Where two cables leave a saw's stand for its moving head, a post at the chip tray's rear wall holds the start of their loop. The wall is 3 mm steel sheet, leans outward at 60 degrees from the horizontal, and can be welded on its outside. Measured from the wall's outer top edge, the cable clip sits level, 43 mm up and 19 mm inward, on one vertical M5 screw; the clip is 12 mm wide and holds the cables about 10 mm above its seat. Allow for a 100 N tug on the cables toward or away from the tray. There is no access for a nut once the cables are in. Make 1,200 a year.

One strip does this, 24 mm wide and bent twice. Its foot lies flat on the leaning wall for 30 mm, which gives the weld its length. Just above the rim it turns upright, then bends in over the tray to form the level seat.

The tug sets the thickness. It acts about 52 mm above the rim: 100 N x 52 mm on a section of 24 x 4 mm gives 5200 / 64 = 81 MPa, comfortable for S235.

The same 4 mm takes the M5 thread directly, with five turns, so no nut is needed. The seat runs 9 mm past the screw and carries the clip's full width. Laser cutting and two bends need no special tool, and the post is welded on before the tray is coated.

The model, in build123d:

```python
"""Cable post, placed as on the saw: x runs along the tray's rear wall, y outward from the stand's middle, z up from the floor.

The wall's outer top edge lies at y = 304.7, z = 499.3.
"""

from math import atan2, cos, degrees, dist, pi, radians, sin
from build123d import *

SHEET = 3
CABINET_W = 534
TRAY_Z = 440
TRAY_FLARE = 60
TRAY_LIP = 65
POST_X = 325
POST_W = 24
POST_TOP = 542
POST_SCREW_Y = 286
HOLDER_T = 4
X = (1, 0, 0)
Y = (0, 1, 0)
Z = (0, 0, 1)
CUT = Mode.SUBTRACT
HERE = Location()


def point(frame, *p):
    return list((frame * Pos(*p)).position)


def way(frame, v):
    return list(Vector(point(frame, *v)) - frame.position)


def polar(r, angle, centre=(0, 0)):
    return centre[0] + r * cos(radians(angle)), centre[1] + r * sin(radians(angle))


TRAY_REAR = Pos(0, CABINET_W / 2, TRAY_Z + 2 * SHEET) * Rot(TRAY_FLARE, 0, 0) * Pos(0, 0, -2 * SHEET)


def several(items):
    return items if isinstance(items, list) else [items]


def across(axis, at):
    return {X: Plane.YZ.offset(at), Y: Plane.XZ.offset(-at), Z: Plane.XY.offset(at)}[axis].location


def rounded(a, b, c):
    """Start, middle and end of the arc at corner b of the path a, b, c; a sharp corner gives one point."""
    turn = shifted(a, b, c, 0)[1]
    if not any(b[2:]) or abs(turn) < 1e-6:
        return [b[:2]]
    radius = b[2] if turn > 0 else -b[2]
    centre, heading = shifted(a, b, c, radius)[0], atan2(b[1] - a[1], b[0] - a[0])
    return [polar(radius, degrees(heading + turn * k / 2) - 90, centre) for k in range(3)]


def outline(corners):
    """A sketch through corners (a, b) or (a, b, radius)."""
    bends = [rounded(*three) for three in zip(corners[-1:] + corners, corners, corners[1:] + corners)]
    with BuildSketch() as sketch:
        with BuildLine():
            arcs = [ThreePointArc(*bend, mode=Mode.PRIVATE) for bend in bends if len(bend) > 1]
            lines = [Line(a[-1], b[0], mode=Mode.PRIVATE) for a, b in zip(bends, bends[1:] + bends) if dist(a[-1], b[0]) > 1e-6]
        make_face([edge for curve in lines + arcs for edge in curve.edges()])
    return sketch.sketch


def shifted(a, b, c, by):
    """Corner b of the path a, b, c, moved so that both legs lie further left."""
    first, second = atan2(b[1] - a[1], b[0] - a[0]), atan2(c[1] - b[1], c[0] - b[0])
    first, second = (second if a == b else first), (first if b == c else second)
    turn = (second - first + pi) % (2 * pi) - pi
    return polar(by / cos(turn / 2), degrees(first + turn / 2) + 90, b), turn


def folded(path, t):
    """The section of sheet t thick about its middle line, bent at an inside radius of t."""
    sides = [], []
    for a, b, c in zip(path[:1] + path, path, path[1:] + path[-1:]):
        for side, sign in zip(sides, (1, -1)):
            corner, turn = shifted(a, b, c, sign * t / 2)
            side.append((*corner, 0 if abs(turn) < 1e-6 else t if turn * sign > 0 else 2 * t))
    return sides[1] + sides[0][::-1]


def prism(axis, corners, lo, hi, mode=Mode.ADD, at=HERE):
    extrude(at * across(axis, lo) * outline(corners), hi - lo, dir=way(at, axis), mode=mode)


def boss(axis, centres, d, lo, hi, mode=Mode.ADD, at=HERE):
    with Locations(*[at * across(axis, (lo + hi) / 2) * Pos(*c) for c in several(centres)]):
        Cylinder(d / 2, hi - lo, mode=mode)


def hole(axis, centres, d, lo, hi, at=HERE):
    boss(axis, centres, d, lo, hi, CUT, at)


def cable_post_blank():
    """Welded to the outside of the tray's flare; its top reaches in over the rim."""
    foot, knee = (tuple(point(TRAY_REAR, 0, up, -HOLDER_T / 2)[1:]) for up in (TRAY_LIP - 30, TRAY_LIP + 5))
    top = POST_TOP - HOLDER_T / 2
    with BuildPart() as part:
        prism(X, folded([foot, knee, (knee[0], top), (POST_SCREW_Y - 9, top)], HOLDER_T), POST_X - POST_W / 2, POST_X + POST_W / 2)
    return part.part


with BuildPart() as part:
    add(cable_post_blank())
    hole(Z, (POST_X, POST_SCREW_Y), 5, POST_TOP - HOLDER_T, POST_TOP)

result = part.part
```
